- Lower half of a table-top air pump unit; it carries the pump, valves and port board.
- Datum: centre of the underside; x to the front, z up.
- Upper half: meets at z 22, plan 132 (x) x 160 mm, R32, with an inner step 1.05 mm in and 2.2 mm high. Its screw bosses end at z 46, at (±47, ±61).
- Pump along y at x -34, z 22, from y 8 to -52. Its 27 mm head sits in 3 mm foam, 18 mm long, centred at y -11.5. Its clamp is screwed down at z 22, x -55.5 and -12.5.
- Three valves, 15 wide and 13 high, at z 22: two along y at x 10, from y 37.5 to 67.5 and from y 2.5 to -27.5; one along x at y -56, from x -5 to 15. Their straps cross them at (10, 57.5), (10, -17.5) and (5, -56), with screws 14 mm to each side, at z 22.
- Port board: underside z 18.8, screws (42, -43) and (42, -11).
- Front openings at z 22: air socket 11.5 mm at y 20, USB plug at y -37, jack at y -18 (its 5 mm barrel lies at z 22.9).
- Four feet, 12 mm across and 3 mm high, are glued to the underside at (±47, ±61) and keep the floor off the table.
- The motor takes up to 6 W. 20,000 a year.

Everything inside should drop in from above and be screwed from above, so the shell is an open tub with its supports moulded in. ABS with 2.2 mm walls suits the volume. The sides lean 4° and the bottom edge is rounded at 5 mm.

Two ribs with a 31 mm cut cradle the pump and squeeze its foam to about 2 mm, which damps the vibration. A low stop 0.5 mm from each end keeps it from creeping. Pairs of notched ribs locate the valves. The bosses end at the height of the clamps and of the port board, and take 2.9 mm thread-forming screws.

Four hollow pillars rise to z 46. Each takes a short screw deep inside, so the heads don't show and the long reach needs no long screw.

The front openings are notches that end at the seam, so they need no slides. A lip 1 mm thick and 2 mm high aligns the halves. Ten floor slots of 2 x 16 mm, five of them under the motor, let air through.

The model, in CadQuery:

```python
"""Lower shell."""

import math
import cadquery as cq

BASED = (True, True, False)
WALL = 2.2
LIP_T = 1
LIP_H = 2
UNIT_X, UNIT_Y, UNIT_CORNER, UNIT_EDGE = 132, 160, 32, 5
SEAM = 22
LOWER_DRAFT = 4
SHELL_SCREWS = [(x, y) for x in (-47, 47) for y in (-61, 61)]
WELL_TOP = 46
BOSS_D, PILOT_D, CLEAR_D = 6, 2.3, 3.2  # for 2.9 mm screws
PORT_BOARD_Z = 18.8
PORT_BOARD_SCREWS = [(42, -43), (42, -11)]
USB_AT = (60.7, -37)
JACK_AT = (57.2, -18)
PUMP_AT = (-34, 8)
PUMP_D = 27
PUMP_HEAD = 29
MOTOR_LENGTH = 31
LINK_LENGTH = 14
SLEEVE_Y = -11.5
SLEEVE_T = 3
SLEEVE_LENGTH = 18
FOAM_LEFT = 0.68
CLAMP_WIDTH = 12
CLAMP_SPAN = 43
STRAP_SPAN = 28
RIB_T = 1.4
PUMP_STOP_Z, PUMP_PLAY = 12.5, 0.5
SLOT_WIDTH = 2
SLOT_PITCH = 5
SLOT_LENGTH = 16
FLOOR_SLOTS = 5
TEE_AT = (10, 20)
TEE_ARM = 3.5
VALVE_SIZE = (30, 15, 13)
VALVE_SEAT = 20
VENT_AT = (15, -56)
VENT_LENGTH = 20
SOCKET_NECK = 11.5


def point(place, x=0, y=0, z=0):
    return (place * cq.Location((x, y, z))).toTuple()[0]


VALVE_REACH = TEE_ARM + LINK_LENGTH
VALVE_SEATS = [
    *(cq.Location((TEE_AT[0], TEE_AT[1] + side * (VALVE_REACH + VALVE_SEAT), 0)) for side in (1, -1)),
    cq.Location((VENT_AT[0] - VENT_LENGTH / 2, VENT_AT[1], 0), (0, 0, 1), 90),
]
CLAMP_SCREWS = [(PUMP_AT[0] + side * CLAMP_SPAN / 2, SLEEVE_Y) for side in (-1, 1)]
STRAP_SCREWS = [point(seat, side * STRAP_SPAN / 2)[:2] for seat in VALVE_SEATS for side in (-1, 1)]
MOTOR_Y = PUMP_AT[1] - PUMP_HEAD - MOTOR_LENGTH / 2
CRADLE_R = PUMP_D / 2 + SLEEVE_T * FOAM_LEFT


def copies(body, places):
    """The body at each of the places."""
    return cq.Workplane("XY").pushPoints(places).eachpoint(lambda loc: body.moved(loc))


def notch(y, width, length, height):
    """The room of a round notch along +x through the front wall, open upward over a height."""
    return (
        cq.Workplane("YZ", origin=(UNIT_X / 2 - 2 * WALL, y, SEAM))
        .moveTo(-width / 2, height)
        .lineTo(-width / 2, 0)
        .threePointArc((0, -width / 2), (width / 2, 0))
        .lineTo(width / 2, height)
        .close()
        .extrude(length)
    )


def post(d, z0, z1, draft=1):
    """A round post or hole that is d across at z1, and grows by its draft toward z0."""
    grown = d / 2 + abs(z1 - z0) * math.tan(math.radians(draft))
    radii = (grown, d / 2) if z0 < z1 else (d / 2, grown)
    return cq.Solid.makeCone(*radii, abs(z1 - z0), cq.Vector(0, 0, min(z0, z1)))


def rib(length, z0, z1):
    """A rib along x."""
    return (
        cq.Workplane("XY", origin=(0, 0, z0))
        .rect(length, RIB_T + 2 * (z1 - z0) * math.tan(math.radians(0.6)))
        .extrude(z1 - z0, taper=0.6)
        .val()
    )


def tub(inset, z0, z1, draft, edge=0):
    """The unit's plan, inset at z0, drawn to z1 with a draft and a rounded lower edge."""
    plan = cq.Sketch().rect(UNIT_X - 2 * inset, UNIT_Y - 2 * inset).vertices().fillet(UNIT_CORNER - inset)
    body = cq.Workplane("XY", origin=(0, 0, z0)).placeSketch(plan).extrude(z1 - z0, taper=draft)
    if edge:
        body = body.faces("<Z").edges().fillet(edge)
    return body


def port_notches(height, reach=8):
    """Air socket, USB plug and mirror jack pass through the front wall at the seam."""
    width, r = 13, 7.2 / 2
    usb = (
        cq.Workplane("YZ", origin=(UNIT_X / 2 - 2 * WALL, USB_AT[1], SEAM))
        .moveTo(-width / 2, height)
        .lineTo(-width / 2, 0)
        .tangentArcPoint((r, -r))
        .lineTo(width / 2 - r, -r)
        .tangentArcPoint((r, r))
        .lineTo(width / 2, height)
        .close()
        .extrude(reach)
    )
    return [notch(TEE_AT[1], SOCKET_NECK + 0.1, reach, height), usb, notch(JACK_AT[1], 9, reach, height)]


valve_floor = SEAM - VALVE_SIZE[2] / 2
shell = (
    tub(0, SEAM, 0, LOWER_DRAFT, UNIT_EDGE)
    .union(tub(WALL - LIP_T, SEAM, SEAM + LIP_H, 0))
    .cut(tub(WALL, SEAM, WALL, LOWER_DRAFT, UNIT_EDGE - WALL))
    .cut(tub(WALL, SEAM, SEAM + LIP_H, 0))
)
for port in port_notches(LIP_H):
    shell = shell.cut(port)

shell = (
    shell.union(copies(post(9.6, WALL, WELL_TOP), SHELL_SCREWS))
    .cut(copies(post(6.2, 0, WELL_TOP - 2), SHELL_SCREWS))
    .cut(cq.Workplane("XY").pushPoints(SHELL_SCREWS).circle(CLEAR_D / 2).extrude(WELL_TOP))
)

# Cradle of the pump
shell = shell.union(
    copies(rib(2 * CRADLE_R + 4, WALL, SEAM - 4), [(PUMP_AT[0], SLEEVE_Y + y) for y in (-6, 6)])
).cut(
    cq.Workplane("XZ", origin=(PUMP_AT[0], SLEEVE_Y, SEAM)).circle(CRADLE_R).extrude(SLEEVE_LENGTH / 2, both=True)
)

# A stop at each end of the pump
stops = [
    (PUMP_AT[0], PUMP_AT[1] + PUMP_PLAY + RIB_T / 2),
    (PUMP_AT[0], MOTOR_Y - MOTOR_LENGTH / 2 - PUMP_PLAY - RIB_T / 2),
]
shell = shell.union(copies(rib(CLAMP_WIDTH, WALL, PUMP_STOP_Z), stops))

# Pockets of the valves
pockets = [seat * cq.Location((0, step, 0)) for seat in VALVE_SEATS for step in (-7, 7)]
valve_room = cq.Workplane("XY", origin=(0, 0, valve_floor)).box(VALVE_SIZE[1] + 0.2, 4, 4, centered=BASED).val()
shell = shell.union(copies(rib(VALVE_SIZE[1] + 5, WALL, valve_floor + 3), pockets)).cut(copies(valve_room, pockets))

# A rest under the port board, between the USB socket and the jack
rest = cq.Location((USB_AT[0] - 5, (USB_AT[1] + JACK_AT[1]) / 2, 0), (0, 0, 1), 90)
shell = shell.union(copies(rib(10, WALL, PORT_BOARD_Z), [rest]))

for screws, top in ((CLAMP_SCREWS + STRAP_SCREWS, SEAM), (PORT_BOARD_SCREWS, PORT_BOARD_Z)):
    shell = shell.union(copies(post(BOSS_D, WALL, top, 0.6), screws)).cut(
        copies(post(PILOT_D - 0.3, top, WALL + 1, 0.55), screws)
    )

# Slots through which the valves breathe and the buzzer on the upper half's board is heard, and slots that let cool air in under the motor
for y in (48, MOTOR_Y):
    shell = shell.cut(
        cq.Workplane("XY", origin=(PUMP_AT[0], y, 0))
        .rarray(SLOT_PITCH, 1, FLOOR_SLOTS, 1)
        .rect(SLOT_WIDTH, SLOT_LENGTH)
        .extrude(WALL)
    )

result = shell
```
